This is the earthed outer skin of a 15 kV elbow connector. Datum: probe axis X crosses cable axis Z; the bushing lies towards −X, the cable towards −Z.
- Live core: 41 mm across on X (x −52 to −22), closing at x 16; 30 across on Z, down to z −90. Leave at least 6 mm for insulation, injected later through a 10 mm port.
- Bushing end: stops at x −110, 62 mm across, inside a cuff.
- Cable end: takes a spigot 50 mm across, z −100 to −88, with a 48 mm mouth.
- Steel eye: 5 thick, 36 high, x 28 to 59.5; window 18 high, x 41.5 to 52; foot disc 38 across, x 25 to 28. Pull 2,224 N.
- Test point at z −55, facing +X: 23 mm electrode; cap lip 33 mm bore, 2.7 long, seated at x 30.
- A hot stick pushes it home.
- 50,000 a year.

The skin must conduct, and stretch with the leg as it goes over the bushing, so it is semiconducting EPDM, injected round the welded eye.

The bushing leg has a 2.5 mm wall, thin enough to flex off its core, and leaves 8 mm round the 41 mm core. The cable leg's bore widens from 46 to 48 mm so that its core draws, and leaves at least 8 mm. At the heel 7.5 mm remain. Where the hollows meet, their edges face live rubber, so they are rounded by 4 or 1.5 mm.

The port stands upright inside a slanted knob, so its pin draws straight. Rubber covers the eye by 1.5 mm a side but leaves a bare ledge at least 1 mm wide round the window, where the mould clamps the steel. A block 32 mm wide behind the window takes the stick's push.

For the cap, a 34 mm neck 3 mm long sits behind a 36 mm rib with a 20° ramp.

The part in CadQuery (millimetres):

```python
"""Shield."""

from math import cos, radians, sin, tan
import cadquery as cq

WALL = 2.5  # of shield and cap, thin enough to flex off their cores
EDGE = 0.7
CUFF_X = -126
CUFF_R = 36
BARREL_R, TAPER_X = 31, -12
BARREL_X, BEAD, BACK_X = -110, 1.2, 23.5  # its rounded end in the cuff, and the inside of its heel
HEEL_X, HEEL_R, DOME_X = 28, 24.5, 32
LEG_R, BLEND = 27, 10
LEG_TOP_R, LEG_END_R, CROTCH, PORT_EDGE = 23, 24, 4, 1.5  # the leg's drafted bore, and the radii of edges that face the insert
RIDGE_Z, RIDGE_R, RIDGE_H = -100, 29, 2.5
PANEL_X, PANEL_L, PANEL_H, RELIEF = -68.5, 53, 23, 1
KNOB_X, KNOB_TILT, KNOB_L, KNOB_R, RIM_R, RIM_T = 2, 20, 37.5, 8.5, 11.5, 3
PORT_X, PORT_R = 13.5, 5  # the injection port stands upright in the slanted knob, so that its pin draws straight
LAP_Z, LAP_R = -88, 25  # the cable entrance's spigot in the shield's leg
EYE_X, EYE_H, EYE_CHAMFER = 61, 39, 8
WINDOW_X, WINDOW_L, WINDOW_H = 52, 10.5, 18
PAD_X, PAD_H, BLOCK_H = 37.5, 46, 15
PAD_T, BLOCK_T = 14, 32
STEEL_T, COVER, LEDGE = 5, 1.5, 1  # the mould clamps the steel by a bare ledge round the window
ANCHOR_X, ANCHOR_D, ANCHOR_T, ANCHOR_HOLE, ANCHOR_PITCH = 28, 38, 3, 6, 22  # the eye's welded foot, bonded into the heel at 2.1 MPa under the proof load
TEST_Z, BOSS_X, BOSS_R = -55, 30, 19
NECK_L, NECK_R, RIB_L, RIB_R, RIB_LAND, WELL_R = 3, 17, 3, 18, 0.5, 14
RAMP = tan(radians(20))
COLLAR_X = BOSS_X + NECK_L + RIB_L

# planes of the half sections, each with its local x along the axis of the round body
BARREL_AXIS = cq.Plane((0, 0, 0), (1, 0, 0), (0, -1, 0))
LEG_AXIS = cq.Plane((0, 0, 0), (0, 0, 1), (0, -1, 0))
KNOB_AXIS = cq.Plane((KNOB_X, 0, 0), (sin(radians(KNOB_TILT)), 0, cos(radians(KNOB_TILT))), (0, -1, 0))
PORT_AXIS = cq.Plane((PORT_X, 0, 0), (0, 0, 1), (0, -1, 0))
TEST_AXIS = cq.Plane((0, 0, TEST_Z), (1, 0, 0), (0, -1, 0))


def outline(*corners):
    """A closed figure through corners: (u, v), or (u, v, fillet)."""
    points = [cq.Vector(corner[0], corner[1], 0) for corner in corners]
    figure = cq.Sketch().face(cq.Wire.makePolygon(points, close=True))
    for u, v, radius in (corner for corner in corners if len(corner) == 3):
        figure = figure.reset().vertices(cq.selectors.NearestToPointSelector((u, v, 0))).fillet(radius)
    return figure.reset()


def rounded(start_x, length, height, radius):
    """A rectangle with rounded corners, from start_x outward."""
    end_x, top = start_x + length, height / 2
    return outline((start_x, -top, radius), (end_x, -top, radius), (end_x, top, radius), (start_x, top, radius))


def spun(axis, *corners):
    """A round body about axis, from the corners (along, radius) of its half section."""
    return cq.Workplane(axis).placeSketch(outline(*corners)).revolve(360, (0, 0, 0), (1, 0, 0))


def plate(figure, thickness):
    """A flat body astride the parting plane."""
    return cq.Workplane("XZ", origin=(0, thickness / 2, 0)).placeSketch(figure).extrude(thickness)


def slab(body, edge=EDGE):
    """A flat rubber feature astride the parting plane, with rounded rims."""
    return body.faces("|Y").edges().fillet(edge)


def raised(figure, skin):
    """A marking pad on the front of the jacket, whose face lies on skin."""
    pad = cq.Workplane("XZ").placeSketch(figure).extrude(CUFF_R).intersect(skin)
    return pad.faces("<Y").edges().fillet(EDGE)


def blend(body, other, radius):
    """Joins two bodies with a fillet along the line where they meet."""
    skins = (body.val(), other.val())

    def shared(edge):
        middle = cq.Vertex.makeVertex(*edge.positionAt(0.5).toTuple())
        return all(middle.distance(skin) < 1e-3 for skin in skins)

    return body.union(other).edges().filter(shared).fillet(radius)


def eye_corners(start_x, inset, radius):
    """The chamfered outline of the eye, inset from the outside of its rubber."""
    end_x, top = EYE_X - inset, EYE_H / 2 - inset
    upper = [(end_x, top - EYE_CHAMFER, radius), (end_x - EYE_CHAMFER, top, radius), (start_x, top, radius)]
    return upper + [(x, -z, r) for x, z, r in reversed(upper)]


def window_corners(start_x, outset):
    """The D-shaped opening for the hot stick's hook, from start_x outward."""
    end_x, top, nose, heel = WINDOW_X + outset, WINDOW_H / 2 + outset, 7.5 + outset, STEEL_T / 2
    return [(start_x, -top, heel), (end_x, -top, nose), (end_x, top, nose), (start_x, top, heel)]


def shield_body():
    """The outside of the shield."""
    barrel = spun(BARREL_AXIS, (BARREL_X, 0), (BARREL_X, BARREL_R, BEAD), (TAPER_X, BARREL_R, 40), (HEEL_X, HEEL_R, 4), (DOME_X, 10, 60), (DOME_X, 0))
    leg = spun(LEG_AXIS, (0, 0), (0, LEG_R), (RIDGE_Z + RIDGE_H + 1.5, LEG_R), (RIDGE_Z + RIDGE_H, RIDGE_R, 1), (RIDGE_Z, RIDGE_R, 1), (RIDGE_Z, 0))
    knob = spun(KNOB_AXIS, (0, 0), (0, KNOB_R), (KNOB_L - RIM_T, KNOB_R, 1.2), (KNOB_L - RIM_T, RIM_R, 1.2), (KNOB_L, RIM_R, 1.2), (KNOB_L, 0))
    collar = spun(TEST_AXIS, (0, 0), (0, BOSS_R), (BOSS_X, BOSS_R, 0.5), (BOSS_X, NECK_R), (BOSS_X + NECK_L, NECK_R), (BOSS_X + NECK_L, RIB_R, 0.3),
                  (BOSS_X + NECK_L + RIB_LAND, RIB_R), (COLLAR_X, RIB_R - (RIB_L - RIB_LAND) * RAMP, 1), (COLLAR_X, 0))
    skin = spun(BARREL_AXIS, (BARREL_X, 0), (BARREL_X, BARREL_R + RELIEF), (0, BARREL_R + RELIEF), (0, 0))
    panel = rounded(PANEL_X - PANEL_L / 2, PANEL_L, PANEL_H, 7)
    cover_t = STEEL_T + 2 * COVER
    cover = plate(outline(*eye_corners(0, 0, 1)), cover_t).cut(plate(outline(*window_corners(ANCHOR_X, LEDGE)), cover_t))
    pad = plate(rounded(0, PAD_X, PAD_H, 1), PAD_T)
    block = plate(rounded(0, WINDOW_X - WINDOW_L - LEDGE, BLOCK_H, 1), BLOCK_T)  # the hot stick pushes on it
    body = blend(blend(blend(barrel, leg, BLEND), knob, 1), collar, 1.5)
    return body.union(raised(panel, skin)).union(slab(cover)).union(slab(pad)).union(slab(block))


def shield_rooms():
    """The hollows of the shield: bushing leg, cable leg, injection port and test point well."""
    inner_r = BARREL_R - WALL
    barrel = spun(BARREL_AXIS, (CUFF_X, 0), (CUFF_X, BARREL_R - BEAD), (BARREL_X, BARREL_R - BEAD), (BARREL_X, inner_r, BEAD), (TAPER_X, inner_r, 40),
                  (BACK_X, HEEL_R - WALL, 10), (BACK_X, 0)).rotate((0, 0, 0), (1, 0, 0), 90)
    leg = spun(LEG_AXIS, (0, 0), (0, LEG_TOP_R), (LAP_Z, LEG_END_R), (LAP_Z, 0))
    pin = spun(PORT_AXIS, (0, 0), (0, PORT_R), (2 * KNOB_L, PORT_R), (2 * KNOB_L, 0))
    port = pin.intersect(spun(KNOB_AXIS, (0, 0), (0, BARREL_R), (KNOB_L, BARREL_R), (KNOB_L, 0)))  # ends flush with the knob
    well = spun(TEST_AXIS, (0, 0), (0, WELL_R), (COLLAR_X, WELL_R), (COLLAR_X, 0))
    return barrel, leg, port, well


def shield_hollow():
    """The inside of the shield is the earth electrode, so its hollows run into each other on radii."""
    barrel, leg, port, well = shield_rooms()
    return blend(blend(blend(barrel, leg, CROTCH), port, PORT_EDGE), well, PORT_EDGE)


def lap_room():
    """The rebate in the shield's leg, which takes the spigot of the cable entrance."""
    return spun(LEG_AXIS, (LAP_Z, 0), (LAP_Z, LAP_R), (RIDGE_Z, LAP_R), (RIDGE_Z, 0))


def make_pulling_eye():
    eye = plate(outline(*eye_corners(ANCHOR_X, COVER, STEEL_T / 2)), STEEL_T)
    return eye.cut(plate(outline(*window_corners(WINDOW_X - WINDOW_L, 0)), STEEL_T))


def make_anchor_plate():
    """It spreads the eye's pull over the whole heel; the rubber is bonded to it and runs through its holes."""
    return (
        cq.Workplane("YZ", origin=(ANCHOR_X, 0, 0))
        .circle(ANCHOR_D / 2)
        .pushPoints([(-ANCHOR_PITCH / 2, 0), (ANCHOR_PITCH / 2, 0)])
        .circle(ANCHOR_HOLE / 2)
        .extrude(-ANCHOR_T)
    )


shield = shield_body()
for room in (shield_hollow(), lap_room(), make_pulling_eye(), make_anchor_plate()):
    shield = shield.cut(room)

result = shield
```
